This thumb screw locks the sliding stop of a honing guide's setting jig at one of twelve stations. It is worked by finger, often wet, at up to 0.3 N m, and must centre the stop on its station each time.

Heights from the plate's top face, on the screw's axis: the stop's M4 thread runs from 0.3 to 5.3. The stations are conical dimples in the plate, 3.3 mm across at the face, 1 mm deep, with 45° sides. At the first station a neighbouring part, 8.1 mm high, begins 5 mm from the axis, so the head has to pass above it.

6,000 a year.

Centring comes from the tip: a 45° cone, 1.25 mm long, that matches the dimple's sides and draws the stop to the same place each time. It enters 0.9 mm and stays 0.1 mm off the dimple's floor, so it bears on the sides. Two turns, 1.4 mm, free it.

The M4 shank is 8 mm long and fills the stop's thread. A neck 6.5 mm across and 2 mm long puts the head's underside at 9.1 mm, which is 1 mm above the neighbour. The shoulder stays 1.8 mm above the stop, so the cone always seats first.

The head is 10.5 mm across. At 0.3 N m that asks about 29 N from each of two fingers, and a diamond knurl 4.1 mm high keeps wet fingers from slipping.

It is turned, knurled and threaded from 303 stainless bar. The thread runs out short of the shoulder, and the dome is polished.

CAD program (CadQuery, mm):

```python
"""Stop screw. z = 0 is its shoulder, 7.1 mm above the plate's top face when the cone is seated."""

import math
import cadquery as cq

KNURL_PITCH, KNURL_DEEP, KNURL_ANGLE = 1.2, 0.25, 30
SMALL_D, SMALL_KNURL, SMALL_DOME, SMALL_NECK_D, SMALL_NECK_L, SMALL_SHANK = 10.5, 4.6, 1.4, 6.5, 2, 8
POINT = 1.25  # the stop screw's cone


def tan(degrees):
    return math.tan(math.radians(degrees))


def dome_radius(d, rise):
    return (d * d / 4 + rise * rise) / (2 * rise)


r = SMALL_D / 2
start, end = SMALL_NECK_L + 0.5, SMALL_NECK_L + SMALL_KNURL
top = end + SMALL_DOME
dome = dome_radius(SMALL_D, SMALL_DOME)
half = math.asin(r / dome) / 2

# Shank, then neck, band and dome, from the tip up.
piece = (
    cq.Workplane("XZ")
    .moveTo(0, -SMALL_SHANK)
    .lineTo(2 - POINT, -SMALL_SHANK)
    .lineTo(2, POINT - SMALL_SHANK)
    .lineTo(2, 0)
    .lineTo(SMALL_NECK_D / 2, 0)
    .lineTo(SMALL_NECK_D / 2, SMALL_NECK_L)
    .lineTo(r - 0.5, SMALL_NECK_L)
    .lineTo(r, start)
    .lineTo(r, end)
    .threePointArc((dome * math.sin(half), top - dome + dome * math.cos(half)), (0, top))
    .close()
    .revolve(360, (0, 0, 0), (0, 1, 0))
)

count, rows = round(2 * math.pi * r / KNURL_PITCH), round(2 * (end - start) * tan(KNURL_ANGLE) / KNURL_PITCH)
step = (end - start) / rows


def rhombus(size):
    wide, long = size * math.pi * (r - KNURL_DEEP) / count, size * step
    return [(wide, 0), (0, long), (-wide, 0), (0, -long)]


diamond = (
    cq.Workplane("YZ", origin=(r - KNURL_DEEP - 0.05, 0, 0))
    .polyline(rhombus(0.94))
    .close()
    .workplane(offset=KNURL_DEEP + 0.05)
    .polyline(rhombus(0.2))
    .close()
    .loft(ruled=True)
    .val()
)
diamonds = [
    diamond.moved(cq.Location((0, 0, start + row * step), (0, 0, 1), (k + row / 2) * 360 / count))
    for row in range(1, rows)
    for k in range(count)
]

tube = (
    cq.Workplane("XY", origin=(0, 0, start - 1))
    .circle(r + 0.5)
    .circle(r - KNURL_DEEP)
    .extrude(end - start + 2)
)

result = piece.cut(tube).union(cq.Workplane("XY").newObject(diamonds))
```
